This part joins the shin of a small walking robot to its left foot, and holds the gearmotor that rolls the foot. The datum lies on the fore-and-aft roll axis, under the pitch axis (x forward, y outward, z up): the motor, 12 wide and 10 high, runs from its face at x = 21 back to x = -4, with a 4 mm pilot 0.7 long and two M1.6 screws at y = ±4.5; the foot turns on 3 x 6 x 2.5 mm bearings whose outer faces lie at x = 24.3 and -14.5, and an angle sensor on the rear face needs two M1.6 threads 5 mm apart, 12 mm from the axis. At z = 12.6 a 4 mm shaft and a bevel wheel's 5.4 mm square, 2 mm long, enter an eye between y = 2.9 and 8.9, beside the shin's cheek at y = 9.5 to 11.5; the cheek's flanged 4 x 7 mm bearing has its face at y = 8.9, and the eye may touch only its inner ring. Peaks are 0.8 N m in pitch and 0.25 in roll; both motions need metal stops (for roll, the foot has a ledge with its top at z = -7.7, from x = 21 forward), and five are built a year.

The block has to wrap a motor closely and keep two bearings in line, so I mill it in one piece from 7075-T6.

- **Bar:** an angle bar passes over and outside the motor with 0.4 mm of room. It is 5.6 mm wide and 1.8 thick on top, with a 2.1 mm web. If it takes the whole 0.8 N m, it bears 800 / 9.0 = 89 MPa, with the skew bending of an angle section counted.
- **End plates:** the front one is 3.3 mm thick, which holds the 2.5 mm bearing and the motor's 0.7 mm pilot in one bore. The rear one is 3 mm and carries the second bearing.
- **Eye:** a square pocket takes the wheel, so the torque doesn't pass through the shaft. An M2 set screw keeps the shaft in, and turns it with the block for the pitch sensor.
- **Sensor pad:** it leans 55 degrees outward.
- **Stops:** a lug on the rear plate, its top at z = 13.5, meets the shin's cheek when the shin leans back. The front plate's lower edge can land on the foot in roll.

The model, in build123d:

```python
"""Ankle block left."""

from math import cos, radians, sin
from build123d import *

LEG_Y = 16.5
FOOT_Y = 14
ANKLE_RISE = 12.6
CLEARANCE = {1.6: 1.8, 2: 2.2}
LEAD = 0.3                       # lead-in of seats and shaft ends
SLIP = 0.02
END_PLAY = 0.1
SHAFT_D = 4
FLANGED_D = 7
FLANGE_T = 0.6
RING_BOSS_D = 5.6
PLAIN_D = 6
LAY_D = 10
THIN_D = 20
FLANGED_SEAT, PLAIN_SEAT, LAY_SEAT, THIN_SEAT = (d + SLIP for d in (FLANGED_D, PLAIN_D, LAY_D, THIN_D))      # room for retaining compound
BOSS_T = 0.3                     # a boss that bears on an inner ring only
LEG_WHEEL = (-0.4, 7.4)
SQUARE_W, SQUARE_CORNER, SQUARE_L, EYE_SCREW = 5.4, 1.6, 2, 3.9               # a wheel's square in its link, and the set screw behind it
N20_SCREW_R = 4.5
POT_TAB_W = 9.2
POT_REACH = 14.2
POT_SCREW_AT, POT_SCREW_PITCH = 12, 5
CHEEK_R = 5
CHEEK_T = 2
FORK_OUT = 7
EYE_R = 4
KNEE_EYE = (-LEG_WHEEL[0], FORK_OUT - FLANGE_T - END_PLAY)
ANKLE_OUT = LEG_Y - FOOT_Y
ANKLE_FACE, ANKLE_FRONT_T, ANKLE_REAR, ANKLE_REAR_T = 21, 3.3, -14.5, 3
ANKLE_IN, ANKLE_BOTTOM, BAR_TOP, BAR_UNDER, WEB_Y, WEB_UNDER = -7.5, -5, 7.2, 5.4, 6.4, 2
ANKLE_POT_LEAN = 55
PITCH_STOP_Z = 13.5
HORN_X = ANKLE_FACE + ANKLE_FRONT_T
CUT = Mode.SUBTRACT
UP = (Align.CENTER, Align.CENTER, Align.MIN)
X = Vector(1, 0, 0)
Y = Vector(0, 1, 0)


def ahead(x):
    """A sketch plane with y and z, extruded toward +x."""
    return Plane.YZ.offset(x)


def across(y):
    """A sketch plane with x and z, extruded toward -y."""
    return Plane.XZ.offset(-y)


def span(u0, u1, v0, v1, corner=0, mode=Mode.ADD):
    with Locations(((u0 + u1) / 2, (v0 + v1) / 2)):
        if corner:
            RectangleRounded(abs(u1 - u0), abs(v1 - v0), corner, mode=mode)
        else:
            Rectangle(abs(u1 - u0), abs(v1 - v0), mode=mode)


def boss(d, at, along, length, mode=Mode.ADD):
    with Locations(Plane(at, z_dir=along)):
        Cylinder(d / 2, length, align=UP, mode=mode)


def drill(d, at, along, depth):
    boss(d, at, along, depth, CUT)


def sink(d, at, along, depth=1.2):
    """A 90 degree countersink or lead-in, d across at its mouth."""
    with Locations(Plane(at, z_dir=along)):
        Cone(d / 2, d / 2 - depth, depth, align=UP, mode=CUT)


def seat(d, at, along, depth, through=False):
    """A reamed bore with a lead-in, at both ends if it goes through."""
    drill(d, at, along, depth)
    sink(d + 2 * LEAD, at, along, 2 * LEAD)
    if through:
        sink(d + 2 * LEAD, Vector(at) + along * depth, -along, 2 * LEAD)


def wheel_seat(at, along, depth, screw_way):
    """An eye, from the face that takes its wheel: the pocket for the wheel's square, the shaft's bore, the set screw's thread."""
    with BuildSketch(Plane(at, x_dir=screw_way, z_dir=along)) as pocket:
        RectangleRounded(SQUARE_W + 2 * SLIP, SQUARE_W + 2 * SLIP, SQUARE_CORNER)
    extrude(pocket.sketch, SQUARE_L + 0.2, mode=CUT)
    drill(SHAFT_D, at, along, depth)
    drill(2, Vector(at) + along * EYE_SCREW, screw_way, EYE_R)


def corners(sketch, *places):
    return [sketch.vertices().sort_by_distance((u, v, 0))[0] for u, v in places]


def turn(point, angle):
    a = radians(angle)
    return point[0] * cos(a) - point[1] * sin(a), point[0] * sin(a) + point[1] * cos(a)


def sensor_screws(angle=0):
    """Where a sensor's two screws stand, with its tab turned from the second axis by angle."""
    return [turn((k * POT_SCREW_PITCH / 2, POT_SCREW_AT), angle) for k in (-1, 1)]


def sensor_pad(radius, angle=0):
    """The outline of a sensor, or of the pad that carries one."""
    with BuildSketch() as pad:
        Circle(radius)
        span(-POT_TAB_W / 2, POT_TAB_W / 2, 0, POT_REACH)
        fillet(pad.vertices().group_by(Axis.Y)[-1], 2)
        fillet([v for v in pad.vertices() if 1 < v.Y < radius], 2.5)
    return pad.sketch.rotate(Axis.Z, angle)


near, far, cheek = ANKLE_OUT + KNEE_EYE[0], ANKLE_OUT + KNEE_EYE[1] - BOSS_T, ANKLE_OUT + FORK_OUT
with BuildPart() as ankle:
    with BuildSketch(ahead(ANKLE_REAR)):      # angle bar over the motor
        span(near, far, BAR_UNDER, BAR_TOP)
        span(WEB_Y, far, WEB_UNDER, BAR_TOP)
    extrude(amount=ANKLE_FACE - ANKLE_REAR)
    with BuildSketch(ahead(ANKLE_FACE)) as front:
        span(ANKLE_IN, far, ANKLE_BOTTOM, BAR_TOP)
        fillet(corners(front, (ANKLE_IN, ANKLE_BOTTOM), (far, ANKLE_BOTTOM), (ANKLE_IN, BAR_TOP)), 2)
    extrude(amount=ANKLE_FRONT_T)
    with BuildSketch(ahead(ANKLE_REAR)) as rear:
        add(sensor_pad(CHEEK_R, -ANKLE_POT_LEAN))
        span(cheek, cheek + CHEEK_T, BAR_TOP, PITCH_STOP_Z)      # lug on which the fork's outer cheek stops when the shin leans back
        fillet([v for v in rear.vertices() if cheek - 0.1 < v.X < cheek + CHEEK_T + 0.1 and BAR_TOP < v.Y < ANKLE_RISE], 1.1)
    extrude(amount=ANKLE_REAR_T)
    with BuildSketch(across(far)):
        span(-EYE_R, EYE_R, BAR_TOP, ANKLE_RISE)
        with Locations((0, ANKLE_RISE)):
            Circle(EYE_R)
    extrude(amount=far - near)
    boss(RING_BOSS_D, (0, far, ANKLE_RISE), Y, BOSS_T)
    wheel_seat((0, near, ANKLE_RISE), Y, far + BOSS_T - near, X)
    sink(SHAFT_D + 2 * LEAD, (0, far + BOSS_T, ANKLE_RISE), -Y, 2 * LEAD)
    for x, way, thick in ((HORN_X, -X, ANKLE_FRONT_T), (ANKLE_REAR, X, ANKLE_REAR_T)):      # MR63 seats in line
        seat(PLAIN_SEAT, (x, 0, 0), way, thick)
    for k in (-1, 1):      # N20 face
        drill(CLEARANCE[1.6], (HORN_X, k * N20_SCREW_R, 0), -X, ANKLE_FRONT_T)
    for y, z in sensor_screws(-ANKLE_POT_LEAN):
        drill(1.6, (ANKLE_REAR, y, z), X, ANKLE_REAR_T)

result = ankle.part
```
